This plate is the floor of a small racing quadcopter and ties its motor cross to the posts that carry the battery deck. Measured from the craft's centre, x toward the tail, eight M3 posts stand at x -67.5 and 62 (y ±13.2) and at x -31 and 35.5 (y ±12.4); the cross lies on top and is held by M3 screws on the diagonals at radius 39 and on a 30.5 mm square. Two upright camera plates, 1.6 mm thick, each plug in with a 7.3 mm tab at x -57, y ±15.3, and a 19 x 1.6 mm strap must pass on each side at x 0 for a battery slung below. A hard landing presses 75 N down on each middle pair of posts; 500 are needed a year, as light as they can be.

The loads are small, so mass decides. Each post at x 35.5 stands 17.1 mm from the nearest arm screw: 37.5 N x 17.1 mm = 0.64 N m. Across that screw's hole 12.2 mm of width is left, 2 mm thick, which makes 79 MPa, and glass-epoxy laminate bears about 300. It is lighter than aluminium and needs only drilling and routing.

The outline follows the screws. A narrow body holds the posts, with rounded ears at its ends, and four tongues 15.4 mm wide reach out to radius 47.5 to take the arm screws. All screw holes are 3.2 mm. The tab slots are 8.5 x 1.8, which leaves 0.2 mm of play across the tab. The strap slots are 22 x 2 at y ±17.4; the edge between the tongues curves out there and leaves 2 mm of laminate beside them. A 16 x 14 window opens the floor at x -48.

CAD program (CadQuery, mm):

```python
"""Bottom plate."""

import math
import cadquery as cq

SIDES = (-1, 1)
M3_CLEAR = 3.2
PLATE_T = 2
CORNERS = {"front left": (225, -1, 2, 58), "front right": (135, 1, 11, 58), "rear right": (45, -1, 31, 64), "rear left": (315, 1, 20, 64)}
STACK_PITCH = 30.5
ARM_BOLT_R = 39  # tapped M3 through the arm
POSTS = [(-67.5, 13.2), (-31, 12.4), (35.5, 12.4), (62, 13.2)]
BODY_HALF, EAR_R = 17.3, 3.9
NOSE_X, TAIL_X = POSTS[0][0] - 4.1, POSTS[3][0] + 4.1
NOTCH_HALF, NOTCH_DEPTH = 9, 7.5
TONGUE_END, TONGUE_W, WAIST_R = 47.5, 15.4, 23
LOW_SLOT_L, LOW_SLOT_W, LOW_SLOT_Y = 22, 2, 17.4
BAY_WINDOW_X, BAY_WINDOW_L, BAY_WINDOW_W = -48, 16, 14
CHEEK_T, CHEEK_IN = 1.6, 14.5
CHEEK_Y = CHEEK_IN + CHEEK_T / 2
LOW_TAB = -57
TAB_SLOT_L = 8.5
TAB_SLOT_W = CHEEK_T + 0.2


def polar(radius, angle):
    return radius * math.cos(math.radians(angle)), radius * math.sin(math.radians(angle))


def turned(x, y, angle):
    c, s = polar(1, angle)
    return x * c - y * s, x * s + y * c


def square(pitch):
    return [(a * pitch / 2, b * pitch / 2) for a in SIDES for b in SIDES]


def outline(corners):
    """A polygon through (x, y, corner radius)."""
    points = [c[:2] for c in corners]
    shape = cq.Sketch().polygon([*points, points[0]])
    for x, y, radius in corners:
        shape = shape.reset().vertices(cq.selectors.NearestToPointSelector((x, y, 0))).fillet(radius)
    return shape.reset()


def both_sides(half):
    return half + [(x, -y, r) for x, y, r in reversed(half) if y]


POST_PLACES = [(x, side * y) for x, y in POSTS for side in SIDES]
ARM_BOLT_PLACES = [polar(ARM_BOLT_R, heading) for heading, *_ in CORNERS.values()]

edge = TONGUE_W / 2
crotch = edge * math.sqrt(2)
tongue = [(BODY_HALF + crotch, BODY_HALF, 4.3), (*turned(TONGUE_END, -edge, 45), 4.5), (*turned(TONGUE_END, edge, 45), 6)]
half = [(TAIL_X - NOTCH_DEPTH / 2, NOTCH_HALF - 2, 2), (TAIL_X, NOTCH_HALF + 1, 2.5), (TAIL_X, BODY_HALF, EAR_R), *tongue, (0, crotch, WAIST_R),
        *[(-x, y, r) for x, y, r in reversed(tongue)],
        (NOSE_X, BODY_HALF, EAR_R), (NOSE_X, NOTCH_HALF + 0.6, 3), (NOSE_X + NOTCH_DEPTH, NOTCH_HALF - 1, 3)]

bay_window = (
    cq.Workplane("XY", origin=(BAY_WINDOW_X, 0, 0))
    .box(BAY_WINDOW_L, BAY_WINDOW_W, PLATE_T, centered=(True, True, False))
    .edges("|Z").fillet(3)
)
plate = (
    cq.Workplane("XY")
    .placeSketch(outline(both_sides(half)))
    .extrude(PLATE_T)
    .pushPoints([*POST_PLACES, *square(STACK_PITCH), *ARM_BOLT_PLACES])
    .circle(M3_CLEAR / 2)
    .cutBlind(PLATE_T)
    .pushPoints([(0, side * LOW_SLOT_Y) for side in SIDES])
    .slot2D(LOW_SLOT_L, LOW_SLOT_W)  # for a battery slung underneath
    .cutBlind(PLATE_T)
    .pushPoints([(LOW_TAB, side * CHEEK_Y) for side in SIDES])
    .slot2D(TAB_SLOT_L, TAB_SLOT_W)
    .cutBlind(PLATE_T)
    .cut(bay_window)
)

result = plate
```
